A machine tool's enclosure has a fixed roof on each side of its door opening. The topmost panel of the front wall carries one edge of that roof. It is 1,746.5 long and 920 high.

Positions are from a lower corner and the outer face.
- Below: a panel with M6 threads at 150 and 1,596.5 along, 31 in. The two must be shifted into line on site.
- Roof: it rests on two brackets, welded to the inside of this panel 300 from each end. Each has a leg 160 wide that covers the height from 600 to 660. Half the roof's 310 kg comes on them, 1.5 kN.
- Door: its front slides behind the panel, up to 530 above the lower edge. The tip of its rubber lip passes 54 in. When shut, the lip stands opposite the panel's end, where under 1 may stay open.
- Nothing stands on the upper edge.
- Oil mist inside; 16 panels a year, for either side of the opening.

The roof needs a flat inner face to hang its brackets on, and the door needs an edge to seal against. A tray of 2.66 mild steel gives both. It is laser-cut and folded, then painted after the brackets are welded in.

The sheet is left plain between its flanges, so both brackets find flat metal at 300 from the ends. The upper flange has no holes, as nothing is fixed there; it stiffens an edge that would otherwise be 1,747 of free sheet.

All flanges are 53.5 deep. The lip's tip passes at 54, so the door runs free by 0.5 and the end flange closes the opening behind it, except at the lower corner. Both ends are alike, and one panel serves left and right.

As drawn, the lower corners leak. The relief for folding takes 11.2 × 11.2 out of the face at each corner, and the end flange starts only 11.2 up, where under 1 may stay open. Before painting, an angle of the same sheet, 11.2 high with legs of 11.2 and 53.5, must be welded tight into each lower corner, flush with face and end. Beside the round lower bend its short leg leaves a wedge open, up to 3.6 high and 8 deep; weld must fill it and be ground flush with the lower flange. The panel below has the same gaps at its upper corners and needs the same. This panel's upper corners lie above the roof and can stay open.

Two slots of 11 × 6.6 in the lower flange take the M6 screws and allow 2.5 of shift either way. Each end flange also has a 10 hole, 770 up.

The model, in build123d:

```python
"""Front upper panel."""

import math
from typing import NamedTuple
from build123d import *

WIDTH, LENGTH, HEIGHT = 4600, 7200, 4850  # enclosure
SHEET = 2.66
TUBE = 50.8
PITCH = {4: 0.7, 5: 0.8, 6: 1, 8: 1.25, 10: 1.5, 12: 1.75, 14: 2, 16: 2, 20: 2.5, 24: 3, 30: 3.5, 42: 4.5}
CLEAR = {4: 4.5, 5: 5.5, 6: 6.6, 8: 9, 10: 11, 12: 13.5, 14: 15.5, 16: 17.5, 20: 22, 24: 26, 30: 33}
COARSE, TIER_SLOT = {5: 5.8, 6: 7, 8: 10}, 11  # ISO 273 coarse; the length of the slots between a wall's tiers
G18 = (9.73, 0.907)
G14 = (13.16, 1.337)
G12 = (20.96, 1.814)
G34 = (26.44, 1.814)
PORT = {G18: (8.8, 10, 5), G14: (11.8, 13, 7), G12: (19, 15, 10), G34: (24.5, 17, 12)}  # ISO 1179 ports: core, depth of the thread; a DIN 906 plug's key
SEAMS, WALL_D, BOLT_IN = (0, 1000, 3930, HEIGHT), SHEET + TUBE, 31  # tiers; depth of a panel; its bolt line
PANEL_BEND = 8
FIXED_END, BACK_W = 1800, LENGTH / 2 - SHEET - TUBE  # where the door opening begins; width of a back panel
FRONT_W, END_BAYS, BACK_BAYS = FIXED_END - WALL_D, 5, 3
SEAM_BOLT_Z = (500, 1200, 2465, 3730, 4700)
CUT, ADD = Mode.SUBTRACT, Mode.ADD
PX = (1, 0, 0)
NX = (-1, 0, 0)
PY = (0, 1, 0)
NY = (0, -1, 0)
UP = (0, 0, 1)
HERE = Location()


def at(x, y, z, way=UP, across=None):
    """A place whose z axis points along way, and whose x axis points across."""
    return Plane((x, y, z), x_dir=across or (PY if abs(way[0]) > 0.5 else PX), z_dir=way).location


def spread(first, last, count):
    return [first + (last - first) * k / (count - 1) for k in range(count)]


def on(frames, places):
    """Each of the places in each of the frames."""
    listed = lambda v: v if isinstance(v, list) else [v]
    return [frame * place for frame in listed(frames) for place in listed(places)]


class Screws(NamedTuple):
    """A screwed joint. Each place lies under a head; the thread begins at grip below it."""
    d: int
    length: float
    grip: float
    places: list
    coarse: bool = False  # wider holes, where the screws of a sheet stand far apart

    def on(self, frames):
        return self._replace(places=on(frames, self.places))

    def seen_from(self, frame):
        return self.on(frame.inverse())


class Holes(NamedTuple):
    """Like holes. Each place lies at a mouth and points out of it."""
    d: float
    depth: float
    places: list
    thread: tuple = ()  # diameter, pitch, depth
    seat: tuple = ()  # a counterbore above the mouth: diameter, height
    fit: bool = False  # reamed or bored

    on, seen_from = Screws.on, Screws.seen_from


def rod(places, d, z0, z1, mode=ADD):
    """A cylinder from z0 to z1 along the z axis of each place."""
    with Locations(*on(places, Pos(0, 0, (z0 + z1) / 2))):
        Cylinder(d / 2, abs(z1 - z0), mode=mode)


def bore(places, d, z0, z1):
    rod(places, d, z0, z1, CUT)


def tapping(joint, through=0):
    """Tapped holes for a screwed joint: blind, or through a wall of that thickness."""
    pitch = PITCH[joint.d]
    deep = through or joint.length - joint.grip + math.ceil(2 * pitch)
    return Holes(round(joint.d - pitch, 1), through or deep + math.ceil(3 * pitch), on(joint.places, Pos(0, 0, -joint.grip)), (joint.d, pitch, deep))


def core_of(thread):
    """Diameter and depth of the hole that a blind thread is tapped in."""
    d, pitch, deep = thread
    return PORT[d, pitch][0] if (d, pitch) in PORT else round(d - pitch, 1), deep + math.ceil(3 * pitch)


def hole_section(holes):
    """Half the section of a hole: counterbore, thread, its core, and the drilling that goes on."""
    steps, top = [(holes.d, holes.depth)], holes.seat[1] if holes.seat else 0
    if holes.thread:
        core = core_of(holes.thread)
        steps = [holes.thread[::2], *[core] * (core[0] > holes.d), *steps]
    points = [(0, top)]
    for d, depth in [(holes.seat[0], 0), *steps] if holes.seat else steps:
        if -depth < points[-1][1]:
            points += [(d / 2, points[-1][1]), (d / 2, -depth)]
    return points + [(0, points[-1][1])]


def drill(*sets):
    forms = [Solid.revolve(outline(Plane.XZ, hole_section(holes)).face(), 360, Axis.Z) for holes in sets]
    add([place * form for holes, form in zip(sets, forms) for place in holes.places], mode=CUT)


def tap(joint, through=0):
    drill(tapping(joint, through))


def outline(plane, points):
    """A polygon on a plane; a third number on a point rounds that corner."""
    with BuildSketch(plane) as sketch:
        Polygon(*[p[:2] for p in points], align=None)
        for radius in sorted({p[2] for p in points if len(p) > 2 and p[2]}):
            corners = [p[:2] for p in points if p[2:] == (radius,)]
            fillet([v for v in sketch.vertices() if any(math.dist((v.X, v.Y), c) < 1e-4 for c in corners)], radius)
    return sketch.sketch


def square_to(axis, a):
    """The sketch plane across an axis, and that axis. Sketch points are X: (y, z), Y: (x, z), Z: (x, y)."""
    return {"X": (Plane.YZ.offset(a), PX), "Y": (Plane.XZ.offset(-a), PY), "Z": (Plane.XY.offset(a), UP)}[axis]


def prism(axis, points, a0, a1, mode=ADD):
    plane, way = square_to(axis, min(a0, a1))
    extrude(outline(plane, points), amount=abs(a1 - a0), dir=way, mode=mode)


def beside(points, gap):
    """The polyline that runs at gap to the left of the given one."""
    ways = [(Vector(b) - Vector(a)).normalized() for a, b in zip(points, points[1:])]
    shifts = [(a + b) * (gap / (1 + a.dot(b))) for a, b in zip([ways[0], *ways], [*ways, ways[-1]])]
    return [(p[0] - s.Y, p[1] + s.X) for p, s in zip(points, shifts)]


def bend_radius(t):
    return 3 if t < 4 else math.ceil(1.25 * t)


def folded(axis, line, t, a0, a1):
    """Sheet bent along a polyline, which is one of its faces; the metal lies to the left. A third number on a point is its inside radius."""
    points, radii = [p[:2] for p in line], [p[2] if len(p) > 2 else bend_radius(t) for p in line[1:]]
    other = beside(points, t)
    left = [(b[0] - a[0]) * (c[1] - b[1]) > (b[1] - a[1]) * (c[0] - b[0]) for a, b, c in zip(points, points[1:], points[2:])]
    near = [points[0], *[(*p, r + t if turn else r) for p, r, turn in zip(points[1:], radii, left)], points[-1]]
    far = [other[0], *[(*p, r if turn else r + t) for p, r, turn in zip(other[1:], radii, left)], other[-1]]
    prism(axis, near + far[::-1], a0, a1)


def tray(width, height, depth, t, radius=None):
    """A panel on z = 0 from the origin, with four flanges folded up and relieved corners."""
    radius = radius or bend_radius(t)
    relief = radius + t + 0.5
    folded("Y", [(0, depth), (0, 0, radius), (width, 0, radius), (width, depth)], t, relief, height - relief)
    folded("X", [(0, depth), (0, 0, radius), (height, 0, radius), (height, depth)], t, relief, width - relief)


END_WALLS = [at(WIDTH, 0, 0, PY, NX), at(0, LENGTH, 0, NY, PX)]
BACK_WALLS = [at(0, y, 0, PX, PY) for y in (WALL_D, LENGTH / 2)]
FRONT_WALLS = [at(WIDTH, y, 0, NX, NY) for y in (FIXED_END, LENGTH - WALL_D)]
WALLS = [(END_WALLS, WIDTH, END_BAYS), (BACK_WALLS, BACK_W, BACK_BAYS), (FRONT_WALLS, FRONT_W, 2)]


def seam_bolts(width, seams=SEAMS[1:3]):
    return Screws(6, 10, SHEET, [at(x, z + SHEET, BOLT_IN, PY) for z in seams for x in spread(150, width - 150, round(width / 1400) + 1)])


TIER_SCREWS = Screws(6, 10, SHEET, [p for frames, width, _ in WALLS for p in on(frames, seam_bolts(width).places)])


def tier_at(wall, tier):
    return wall * Pos(0, SEAMS[tier], 0)


def wall_panel(wall, width, tier):
    """One tier of a wall, with its bolt holes. Gives the enclosure's origin as seen from the panel."""
    tray(width, SEAMS[tier + 1] - SEAMS[tier], WALL_D, SHEET, PANEL_BEND)
    origin = tier_at(wall, tier).inverse()
    if tier > 0:
        with BuildSketch(Plane.XZ, mode=Mode.PRIVATE) as slots:
            with Locations(*[(place.position.X, BOLT_IN) for place in seam_bolts(width, [0]).places]):
                SlotOverall(TIER_SLOT, CLEAR[TIER_SCREWS.d])
        extrude(slots.sketch, amount=-SHEET, mode=CUT)
    if tier < 2:
        tap(seam_bolts(width, [SEAMS[tier + 1] - SEAMS[tier]]), SHEET)
    if tier == 0:  # floor anchors
        bore([at(x, 0, BOLT_IN, PY) for x in (220, width / 2 - 400, width - 220)], 13.5, 0, SHEET)
    if width != WIDTH:
        bore([at(0, z - SEAMS[tier], BOLT_IN, PX) for z in SEAM_BOLT_Z if SEAMS[tier] < z < SEAMS[tier + 1]], COARSE[8], 0, width)
    return origin


width = FRONT_W
tier = 2

with BuildPart() as panel:
    wall_panel(HERE, width, tier)

result = panel.part
```
